- Job: toothed iron for the rotor of a 200-step motor. Sheets form two packs, each 13.5 mm long, with a ring magnet between them.
- Stator, from the shaft's axis: 31 mm bore, teeth 0.7 mm wide at a pitch of 7.2°. The air gap is to be 0.05 mm.
- Shaft: a knurled seat 10.58 mm across, with one keyway 3 mm wide whose flat floor lies 4.35 mm from the axis. It runs through both packs.
- The packs are mounted back to back, one turned over. Their teeth must then stand half a pitch apart.
- Torque: 1 N m, shared by 54 sheets. Speed: up to 1,500 rpm.
- Each pack is handled as one piece before pressing on. It is 26 of these sheets and one end sheet, a part of its own. The end sheet has three slots right through, 2 mm wide and 10 mm from the axis, which take the last sheet's pegs and part the packs in the die.
- Yearly need: 260,000, from a single set of tooling.

One tool must serve both packs, so the half-pitch shift has to come from the sheet itself. I put the key a quarter pitch, 1.8°, to one side of a tooth. Turning a pack over puts that tooth on the other side, and the two packs stand 3.6° apart in the same keyway.

The sheet is stamped from 0.5 mm insulated electrical steel, and its rim is ground to 30.9 mm for the gap. It has 50 teeth, 0.7 mm wide to match the stator and 0.6 deep, with 0.25 mm root radii.

The bore is 10.5 mm, so the 10.58 mm knurl bites. The key is 2.98 mm wide and ends 0.1 mm above the keyway's floor, so it guides on its flanks only. Its share of the torque is about 4 N. Three half-sheared pegs, 2 mm across on a 10 mm radius, hold the pack together until it is pressed on.

The model, in CadQuery:

```python
"""Rotor sheet."""

import math
import cadquery as cq

SHEET_T = 0.5
BORE_D, AIR_GAP = 31, 0.05
ROTOR_TEETH = 50
TOOTH_PITCH = 360 / ROTOR_TEETH
TOOTH_W, TOOTH_DEPTH, TOOTH_ROOT_R = 0.7, 0.6, 0.25
PEG_D = 2
PEG_H = 0.3
ROTOR_D = BORE_D - 2 * AIR_GAP
ROTOR_BORE_D = 10.5
ROTOR_PEG_R = 10
ROTOR_PEGS = 3
KEY_W, KEY_PLAY, KEY_TIP, KEY_TURN = 3, 0.02, 4.45, TOOTH_PITCH / 4


def tan(degrees):
    return math.tan(math.radians(degrees))


def polar(r, degrees):
    return r * math.cos(math.radians(degrees)), r * math.sin(math.radians(degrees))


def tooth_gap(tip_r, way, overrun=0.5):
    """The gap between two teeth about the x axis; way is 1 in the stator and -1 in the rotor."""
    mouth = (tip_r * math.radians(TOOTH_PITCH) - TOOTH_W) / 2
    flank = tan(8)
    side = [(tip_r - way * overrun, mouth + overrun * flank), (tip_r + way * TOOTH_DEPTH, mouth - TOOTH_DEPTH * flank)]
    return side + [(x, -y) for x, y in reversed(side)]


ROTOR_PEG_PLACES = [polar(ROTOR_PEG_R, k * 360 / ROTOR_PEGS) for k in range(ROTOR_PEGS)]

key = (
    cq.Workplane("XY")
    .box(KEY_W, KEY_W - KEY_PLAY, SHEET_T, centered=(False, True, False))
    .edges("|Z")
    .fillet(0.2)
    .translate((KEY_TIP, 0, 0))
)

gap = (
    cq.Workplane("XY")
    .polyline(tooth_gap(ROTOR_D / 2, -1))
    .close()
    .extrude(SHEET_T)
    .edges("|Z")
    .edges("<X")
    .fillet(TOOTH_ROOT_R)
    .val()
)
gaps = cq.Workplane("XY").polarArray(0, KEY_TURN, 360, ROTOR_TEETH).eachpoint(lambda loc: gap.moved(loc))

pegs = cq.Workplane("XY").pushPoints(ROTOR_PEG_PLACES).circle(PEG_D / 2).extrude(PEG_H)

result = (
    cq.Workplane("XY")
    .circle(ROTOR_D / 2)
    .circle(ROTOR_BORE_D / 2)
    .extrude(SHEET_T)
    .union(key)
    .cut(gaps)
    .cut(pegs)
    .union(pegs.translate((0, 0, SHEET_T)))
)
```
